- Keeps a reel of component tape on its arbor; the operator takes it off by hand, without a tool, at each reel change.
- Arbor: 12.7 across, M6 thread in its end, whose face is z 0. The hole is 15 deep; its first 2.5 are bored out to 6.6, and take the run-out of a stud's thread.
- Reel: bore 13, 380 across. It overhangs the arbor: its outer flange lies from z 6 to 8.5, and must be carried and turn freely.
- Nearest wall: 51 from the arbor's end.
- Load: part of a full reel's weight, and the tape's sideways push.
- 600 a year, indoors, handled daily.

The arbor ends before the reel does, so the knob has to be a bearing as well as a stop. Its neck has the arbor's own 12.7 diameter and is 9.5 long. It carries the reel's outer flange and leaves 1 mm between flange and head, so the reel turns freely when the knob is tight.

The head is 38 across and 8 thick: nearly three times the bore, so the reel can't slip over it, and large enough to turn with the fingers. Its outer edge has a 1 mm chamfer. An M6 stud, 12 long, is part of the piece, so there is no insert to come loose.

All of it is round, so it is turned from aluminium bar. Stud, neck and rim come from one chucking, which keeps the neck in line with the arbor; the head is then faced.

The part in OpenSCAD (millimetres):

```openscad
// Reel knob. Its neck carries the reel's outer flange, and its head keeps the reel on.

$fn = 96;

ARBOR = [12.7, 96];
REEL_KNOB = [38, 9.5, 8];

d = REEL_KNOB[0];
neck = REEL_KNOB[1];
head = REEL_KNOB[2];
stem_d = 6;
stem = 12;
chamfer = 1;

module knob() {
    rotate_extrude()
        polygon([
            [0, -stem],
            [stem_d / 2, -stem],
            [stem_d / 2, 0],
            [ARBOR[0] / 2, 0],
            [ARBOR[0] / 2, neck],
            [d / 2, neck],
            [d / 2, neck + head - chamfer],
            [d / 2 - chamfer, neck + head],
            [0, neck + head]
        ]);
}

knob();
```
